When a robot's turret overruns its ±170° swing, this part, carried round 204.5 mm from the upright axis, must run against a fixed lug and catch the arm. Heights are from the floor: the turret offers a blind Ø25 hole from 238 up to 283 with an M8 set screw pointing inwards at 270, and under it a pocket 56 mm long in the direction of swing, open at 201; the lug is 30 mm wide, with its top at 199 and clear flanks down to 158. The worst overrun is 155 kg m² at 144°/s, about 490 J, and no more than 4,900 N m may reach the reducer, and a mechanic must be able to renew the part on site; 300 a year are needed.

The part has to give way before the reducer does, so it is soft: S235 bar, turned, and painted only below the hole's mouth. A plain round pin bends equally well both ways and fits at any angle.

At Ø24.9 it slides into the Ø25 hole; it stays bare in there, as a coat of 0.05 mm would take up all the play. It ends at 174, so it overlaps the lug by 25 mm. As it bends it bears on the lug's top edge, 39 mm below the hole's mouth. S235 over 16 mm thick yields from 225 MPa, so its plastic moment is 24.9³/6 × 225 = 579 N m, which gives 14.8 kN, or 3.0 kN m about the axis. Bar that yields at 350 MPa starts to bend at 4.7 kN m, and the steel hardens as it bends: at 510 MPa, the top of S235's tensile strength, the pin holds 6.9 kN m. This torque runs from the turret through the lug into the base, beside the reducer. The reducer carries only the motor's push, 2,450 N m at most, and what it takes to stop the rotor and gears. Geared up to 124 to 1, these count as about 30 kg m² at the axis beside the arm's 155, so they take a sixth of the rest: 2,450 + (6,900 − 2,450)/6 = 3.2 kN m, under the limit.

The pocket leaves 15 mm to bend before its wall backs the pin. Up to there, hardening left out, it absorbs 14.8 × 15 = 220 J, or 350 J with the stronger bar, and not the whole 490. After that the force rises faster and the reducer's limit may be passed, so the whole bend, the end of the overrun and the reducer's limit are to be tested.

A groove, Ø22 and 9 wide, takes the set screw at 270. It lies 27 mm or more inside the hole, away from the bend. Both ends have a 1 mm chamfer.

The model, in build123d:

```python
"""Stop pin. z is the height from the floor; x and y start at the pin's own axis, which stands 204.5 mm from the turret's."""

import math
from typing import NamedTuple
from build123d import *

class Round(NamedTuple):
    """A turned piece along z: where it starts, and its steps (diameter, end) outside and inside."""

    start: float
    outside: list
    inside: list = []
    edge: float = 0.5  # lead-in and edge break
    bell: float = 0  # radius of a bell mouth at the end of the bore


def turned(profile, at=Plane.XY):
    """The solid of a half section [(radius, z), ...] about the plane's z."""
    points = [p for p, q in zip(profile, [profile[-1], *profile]) if p != q]
    return at * Solid.revolve(Face(Wire.make_polygon([(r, 0, z) for r, z in points])), 360, Axis.Z)


def stepped(start, steps, edge=0.5, bore=False):
    """A lathe contour [(radius, z), ...] from steps (diameter, end), with its outside corners broken."""
    out, sign = [], -1 if bore else 1
    sizes = [-math.inf, *(sign * d / 2 for d, _ in steps), -math.inf]
    for k, (d, end) in enumerate(steps):
        first, last = (min(edge, max(sizes[k + 1] - other, 0) / 2, (end - start) / 3) for other in (sizes[k], sizes[k + 2]))
        out += [(d / 2 - sign * first, start), (d / 2, start + first)][not first:] + [(d / 2, end - last), (d / 2 - sign * last, end)][:2 if last else 1]
        start = end
    return out


def contours(piece):
    outer = stepped(piece.start, piece.outside, piece.edge)
    inner = stepped(piece.start, piece.inside, piece.edge, True) if piece.inside else [(0, outer[0][1]), (0, outer[-1][1])]
    if piece.bell:
        d, end = piece.inside[-1]
        inner[-2:] = [(d / 2, end - piece.bell), (d / 2 + piece.bell, end)]
    return outer, inner


def half_section(piece):
    """The sketch of a turned piece, in the XZ plane."""
    outer, inner = contours(piece)
    points = [*outer, *inner[::-1]]
    outline = Wire.make_polygon([(r, 0, z) for (r, z), before in zip(points, [None, *points]) if (r, z) != before])
    if piece.bell:
        throat, mouth = (Vector(r, 0, z) for r, z in inner[-2:])
        outline = Wire([Edge.make_tangent_arc(throat, (0, 0, 1), mouth), *(edge for edge in outline.edges() if (edge.center() - (throat + mouth) / 2).length > 0.01)])
    return Face(outline)


def hoop(inner, outer, z0, z1):
    return turned([(inner / 2, z0), (outer / 2, z0), (outer / 2, z1), (inner / 2, z1)])


STOP_PIN_D = 25
STOP_PIN_END = 174
STOP_PIN_ROOT = 238
STOP_PIN_GRIP = 45
STOP_SCREW_Z, STOP_GROOVE = 270, (22, 9)  # a set screw holds it by a groove: diameter, width
STOP_PIN = Round(STOP_PIN_END, [(STOP_PIN_D - 0.1, STOP_PIN_ROOT + STOP_PIN_GRIP)], edge=1)
STOP_GROOVE_Z = STOP_SCREW_Z - STOP_GROOVE[1] / 2, STOP_SCREW_Z + STOP_GROOVE[1] / 2

with BuildPart() as pin:
    revolve(half_section(STOP_PIN), Axis.Z)
    add(hoop(STOP_GROOVE[0], STOP_PIN_D, *STOP_GROOVE_Z), mode=Mode.SUBTRACT)

result = pin.part
```
